Job: seal the joint between a robot vacuum's fan and the dust tray that stands over it, so that the fan draws through the tray's filter and not through the gap.

Datum is the fan's axis, at the flat top of the fan cover. The cover's inlet is 34 mm across, and its top is flat out to at least 56 mm across. The tray's underside lies 2.1 mm above and has a round opening of 36.9 mm. The tray is lifted out for emptying and may come back up to 0.5 mm off centre in any direction. The seal must stay with the fan when the tray leaves.

Pressure across the joint is up to 300 Pa. The seal may push the tray up with 2 N at most. Dusty air at room temperature. 200,000 a year.

With only 2 N allowed, the seal has to be soft: polyurethane foam, self-adhesive on the side that stays on the fan cover. It is a flat ring, so a steel-rule die cuts it.

The foam is 3 mm thick and is squeezed to the 2.1 mm gap, which is 30 %. Such foam then presses with about 4 kPa, more than ten times the 300 Pa that it holds back. That seals the two faces, but air would still seep through the open cells of common polyurethane foam. So it must be a sealing grade with fine, half-closed cells, which lets hardly any air through and is just as soft. Fully closed cells won't do: the air shut in them makes the foam press several times harder, and 2 N on the ring's 386 mm² allows only 5 kPa at this squeeze.

The bore is 38 mm. The tray's opening has a radius of 18.45 mm, and 0.5 mm of shift brings its edge to 18.95, still inside the bore's 19 mm. That leaves only 0.05 mm, less than die-cutting and sticking by hand can hold, so a few tenths of foam may show in the tray's opening. This does no harm, as the edge of the cover's inlet lies 2 mm further in.

The ring is 3 mm wide, which makes it 44 mm across, within the flat 56. Its area is π(22² − 19²) = 386 mm², and at 4 kPa it lifts the tray with 1.5 N.

The model, in OpenSCAD:

```openscad
// Fan gasket.

$fn = 192;

GASKET_W = 3;
GASKET_T = 3;
FILTER_D = 40;

eps = 0.01;

bore = FILTER_D / 2 - 1;

module holes(places, z0, z1, d) {
    for (p = places)
        translate([p[0], p[1], min(z0, z1) - eps])
            cylinder(d = d, h = abs(z1 - z0) + 2 * eps);
}

difference() {
    cylinder(r = bore + GASKET_W, h = GASKET_T);
    holes([[0, 0]], 0, GASKET_T, 2 * bore);
}
```
